A power supply's case needs its rear closed, with room for a fan and a plug connector. Datum: the case's lower near corner; y across, z up, x rearward.

- Outer face at x 259. Inner faces: near wall y 2, floor z 1, far wall y 109, roof z 69. A floor step fills y below 18.5 up to z 5.
- Countersunk M3 screws enter at x 251.5: near wall z 14.5 and 55.5, floor y 78 and 98, far wall z 46.5.
- 60 mm fan centred at (38, 35.5), holes 50 apart, bore 57.
- Connector collar, 8 wide and 48 high, centred at (89, 35); its 2.9 mm screws at y 81.5 and 96.5 bring 120 N, in or out.
- A cover plate fills y 77-101 above z 60.5.
- The roof's rear fold lies on the panel's outer face at y 3.7-75.8, above z 64.5. Beyond y 103 the far wall's top flange lies under the roof, down to z 68.
- A circuit board at y 105.4-107 passes through at z 10-37 and 56-62; between these it ends at x 246.
- Must screen radio noise.
- Yearly need: 20,000.

Screening and 120 N call for metal. I use 1 mm galvanised steel from a progressive die, with flanges folded forward to the near wall, the floor and the far wall. Extruded collars give the five case screws 2.1 mm of thread, where the bare sheet would give 1 mm.

The connector's slot is 8.6 mm wide, 0.3 mm clear of the collar at each side. It is open at the top: the panel has to end at z 60 below the cover plate, and a bridge above the collar would be under 1 mm high.

The far flange is only 17 mm wide, from z 38 to 55, because the circuit board passes above and below it. A corner cut of 20 x 6 mm clears the floor's step. The sheet beside the slot is the flexible place, so its movement under the plugging force needs a test.

The model, in CadQuery:

```python
"""Rear panel."""

import cadquery as cq

L, W, H, T, BEND_R = 260, 110, 70, 1, 1
OUTER_R = BEND_R + T
MID = H / 2
RELIEF = 1.2
COLLAR_H = 1.1
M3 = 3
M3_CLEAR = 3.4
REAR_SIDE_SEATS = [(251.5, MID + z) for z in (-20.5, 20.5)]
REAR_FLOOR_SEATS = [(251.5, y) for y in (78, 98)]
REAR_FAR_SEAT = (251.5, 46.5)
WALL_TOP = 67.5
STEP_CLEAR = (20, 6)
PANEL_FLANGE = 12
PANEL_X = L - T  # the rear panel's outer face
FAN_Y = 38
FAN_Z = 35.5
FAN_PITCH = 50
FAN_BORE = 57
FAN_HOLES = [(FAN_Y + y, FAN_Z + z) for y in (-FAN_PITCH / 2, FAN_PITCH / 2) for z in (-FAN_PITCH / 2, FAN_PITCH / 2)]
PLUG_Y = 89
PLUG_COLLAR = (8, 48, 3)
PLUG_SCREW = 7.5
PLUG_SCREWS = [(PLUG_Y + y, MID) for y in (-PLUG_SCREW, PLUG_SCREW)]
GUIDE_FOOT_W = 24
GUIDE_FOLD = (PLUG_Y - GUIDE_FOOT_W / 2, PLUG_Y + GUIDE_FOOT_W / 2)
REAR_FOOT, REAR_SIDE, REAR_FAR, REAR_ROOT, REAR_TOP, REAR_STEP = (72, 107.5), (8, 62), (38, 55), 4, H - OUTER_R, 60
REAR_SLOT = (PLUG_Y - PLUG_COLLAR[0] / 2 - 0.3, PLUG_Y + PLUG_COLLAR[0] / 2 + 0.3, MID - PLUG_COLLAR[1] / 2 - 0.3)
PASS_Y, PASS_Z = 104.5, (9, 63)  # the control board passes the panel above and below its far flange
REAR_LOW = [(REAR_FOOT[1], PASS_Z[0]), (PASS_Y, PASS_Z[0]), (PASS_Y, REAR_FAR[0])]
REAR_EDGE = [(PASS_Y, REAR_FAR[1]), (PASS_Y, PASS_Z[1]), (REAR_FOOT[1], PASS_Z[1]), (REAR_FOOT[1], WALL_TOP), (GUIDE_FOLD[1] + 0.5, WALL_TOP),
             (GUIDE_FOLD[1] + 0.5, REAR_STEP), (REAR_SLOT[1], REAR_STEP), REAR_SLOT[1:], REAR_SLOT[::2], (REAR_SLOT[0], REAR_STEP),
             (GUIDE_FOLD[0] - 0.5, REAR_STEP), (GUIDE_FOLD[0] - 0.5, REAR_TOP), (T + REAR_ROOT, REAR_TOP)]
REAR_CORNER = [(T + REAR_ROOT, STEP_CLEAR[1]), STEP_CLEAR, (STEP_CLEAR[0], T), (REAR_FOOT[0] - RELIEF, T), (REAR_FOOT[0] - RELIEF, REAR_ROOT)]


def bent(work, *outside):
    """The section of a strip whose outer face follows these three points, turning square left at the bend."""
    start, corner, end = [cq.Vector(*p) for p in outside]
    a, b = (corner - start).normalized(), (end - corner).normalized()
    centre = corner + (b - a) * OUTER_R

    def at(v):
        return v.x, v.y

    return (
        work.moveTo(*at(start))
        .lineTo(*at(centre - b * OUTER_R))
        .tangentArcPoint(at(centre + a * OUTER_R), relative=False)
        .lineTo(*at(end))
        .lineTo(*at(end - a * T))
        .lineTo(*at(centre + a * BEND_R))
        .tangentArcPoint(at(centre - b * BEND_R), relative=False)
        .lineTo(*at(start + b * T))
        .close()
    )


def collars(body, work, seats, height):
    """Extruded M3 holes in the second sheet under these seats."""
    places = work.pushPoints(seats)
    body = body.union(places.circle((M3 + T) / 2).extrude(height))
    return body.cut(places.circle(M3 / 2).extrude(height))


panel = (
    cq.Workplane("YZ", origin=(PANEL_X, 0, 0))
    .polyline([*REAR_CORNER, (REAR_FOOT[1], REAR_ROOT), *REAR_LOW, *REAR_EDGE])
    .close()
    .pushPoints([(FAN_Y, FAN_Z)])
    .circle(FAN_BORE / 2)  # seat of a 60 mm fan
    .pushPoints(FAN_HOLES + PLUG_SCREWS)
    .circle(M3_CLEAR / 2)
    .extrude(-T)
)

side = bent(
    cq.Workplane("XY", origin=(0, 0, REAR_SIDE[0])),
    (PANEL_X - PANEL_FLANGE, 2 * T), (PANEL_X, 2 * T), (PANEL_X, T + REAR_ROOT),
).extrude(REAR_SIDE[1] - REAR_SIDE[0])
foot = bent(
    cq.Workplane("XZ", origin=(0, REAR_FOOT[1], 0)),
    (PANEL_X - PANEL_FLANGE, T), (PANEL_X, T), (PANEL_X, REAR_ROOT),
).extrude(REAR_FOOT[1] - REAR_FOOT[0])
far = bent(
    cq.Workplane("XY", origin=(0, 0, REAR_FAR[0])),
    (PANEL_X, PASS_Y), (PANEL_X, W - T), (PANEL_X - PANEL_FLANGE, W - T),
).extrude(REAR_FAR[1] - REAR_FAR[0])
panel = panel.union(side).union(foot).union(far)

panel = collars(panel, cq.Workplane("XZ", origin=(0, 2 * T, 0)), REAR_SIDE_SEATS, -(T + COLLAR_H))
panel = collars(panel, cq.Workplane("XY", origin=(0, 0, T)), REAR_FLOOR_SEATS, T + COLLAR_H)
panel = collars(panel, cq.Workplane("XZ", origin=(0, W - T, 0)), [REAR_FAR_SEAT], T + COLLAR_H)

result = panel
```
